- Needed: 600 a year, two in each robot, one inside each side wall.
- It holds the removable cover and stiffens the wall's upper edge.
- Datum: where the wall's inner face meets the plane of the cover's underside, at mid-length; x along the wall, mm.
- Wall: 1.5 thick. Holes of 3.4 for M3 screws at x ±8 and ±58, 7.5 below the cover. Two more 3.4 holes at x ±21, same height, are there to hang the piece before it is screwed.
- Cover: 1.5 thick, 3.4 holes for M3 at x -69, 0 and 69, 5 inward from the wall.
- Room: x -80 to 75, 11.5 inward, 19 down.
- Load: half of a 50 N payload. The cover comes off often for repairs.
- Dry indoor use.

Since the cover comes off often, its screws need real thread, which 1.5 mm sheet can't give. A solid bar offers it in both directions, so I take 10 x 15 mm 6061-T6 flat bar, sawn to 148 mm, then drilled, reamed and tapped.

The width puts the cover's holes on the bar's centreline, 5 mm from the wall. The height does the same for the wall's holes. All M3 holes are tapped through. An 8 mm screw less 1.5 mm of sheet holds in 6.5 mm of thread. Holes from above and from the side never meet: the closest, at x 0 and 8, leave 5 mm of metal.

Two 2.98 mm reamed holes at x ±21 take pressed 3 mm dowels. These stand 1 mm proud, and carry the bar in the wall's holes while the screws go in. They don't keep it from tipping: its weight acts 5 mm in from the wall, so a hand must press it to the wall until the first screw grips. A small countersink leads each dowel in.

The hole pattern is symmetrical, so the same bar, turned round, serves both sides.

The part in FreeCAD (millimetres):

```python
"""Cover rail. Stiffens a side wall and takes the cover's screws; all M3 holes are tapped through.
Origin: the bar's centre. The wall's inner face is at y = -5, the cover's underside at z = 7.5."""

import FreeCAD as App
import Part
from FreeCAD import Vector

COVER_SCREW_X = (-69, 0, 69)
RAIL_L, RAIL_W, RAIL_H = 148, 10, 15
RAIL_SCREW_X = (-58, -8, 8, 58)
DOWEL_X = (-21, 21)
DOWEL_HOLE = 2.98  # reamed for a press fit

rail = Part.makeBox(RAIL_L, RAIL_W, RAIL_H, Vector(-RAIL_L / 2, -RAIL_W / 2, -RAIL_H / 2))
for x in COVER_SCREW_X:
    rail = rail.cut(Part.makeCylinder(3 / 2, RAIL_H, Vector(x, 0, -RAIL_H / 2)))

into_wall_face = Vector(0, 1, 0)
for x in RAIL_SCREW_X:
    rail = rail.cut(Part.makeCylinder(3 / 2, RAIL_W, Vector(x, -RAIL_W / 2, 0), into_wall_face))
for x in DOWEL_X:
    start = Vector(x, -RAIL_W / 2, 0)
    sink_r = DOWEL_HOLE / 2 + 0.3
    rail = rail.cut(Part.makeCylinder(DOWEL_HOLE / 2, RAIL_W, start, into_wall_face))
    rail = rail.cut(Part.makeCone(sink_r, 0, sink_r, start, into_wall_face))  # 90 degree countersink

result = rail
Part.show(result)
```
